The video processor of a small drone gives off 1.5 W just above a plastic floor. This part takes the heat from it and hands it to the air that enters through the floor.

Datum: centre of the floor's upper face, in mm.

- Processor: 10 x 10 at (7, 0), underside at z 1.6. A soft pad of the same outline, 1.5 thick, lies between and wants 0.3 to 0.5 of squeeze.
- Floor pegs: 1.9 diameter, at (11, 15) and (−11, −15).
- Floor slots: nine of 16 x 1.8 across the middle, every 4.5 along y. Air must still pass.
- Card socket: x −17 to −1, y 2 to 16, underside at z 0.8.
- Ribbon socket: beyond y −23.8, down to z 0.5.
- Floor's side lips: |x| 16.8.
- Screw bosses: beyond |y| 24.2.
- Air up to 40 °C. Quantity: 20,000 a year.

Thickness comes first. The pad's squeeze allows 0.4 to 0.6 mm, and the card socket hangs at 0.8. At 0.5 mm the pad is pressed to 1.1, and 0.3 mm stays free under the socket.

Aluminium 5052 conducts well and blanks cleanly, so one stroke of a compound die makes the whole plate. If all 1.5 W ran to the edge of an unslotted sheet, the drop would be about 1.5 / (2π x 138 x 0.0005) x ln(21.6/5.6) = 5 K. The slots add to that, but there is no room for a much thicker plate.

The outline, 32 x 46 mm, nearly fills the space between the lips, the bosses and the ribbon socket. Six of the nine air slots go on through the plate. The three nearest the processor stay closed, so that the metal under the pad is whole. Two 2 mm holes drop over the pegs.

The part in build123d (millimetres):

```python
"""Heat spreader."""

from build123d import *

PEG_HOLE = 2
PLATE_CORNER = 1.5  # of stamped and die-cut pieces
VENT_COUNT, VENT_PITCH, VENT_SIZE = 9, 4.5, (16, 1.8)  # air comes in under the boards
SOC = (10, 10, 0.9)
SOC_AT = (7, 0)
SPREADER, SPREADER_PEGS = (32, 46, 0.5), [(11, 15), (-11, -15)]


def open_vents():
    """The belly's middle vents that go on through the heat spreader: all but those under the processor."""
    ys = [(k - (VENT_COUNT - 1) / 2) * VENT_PITCH for k in range(VENT_COUNT)]
    return [(0, y) for y in ys if abs(y - SOC_AT[1]) > SOC[1] / 2 + VENT_SIZE[1]]


with BuildPart() as plate:
    with BuildSketch():
        RectangleRounded(*SPREADER[:2], PLATE_CORNER)
        with Locations(*SPREADER_PEGS):
            Circle(PEG_HOLE / 2, mode=Mode.SUBTRACT)
        with Locations(*open_vents()):
            SlotOverall(*VENT_SIZE, mode=Mode.SUBTRACT)
    extrude(amount=SPREADER[2])

result = plate.part
```
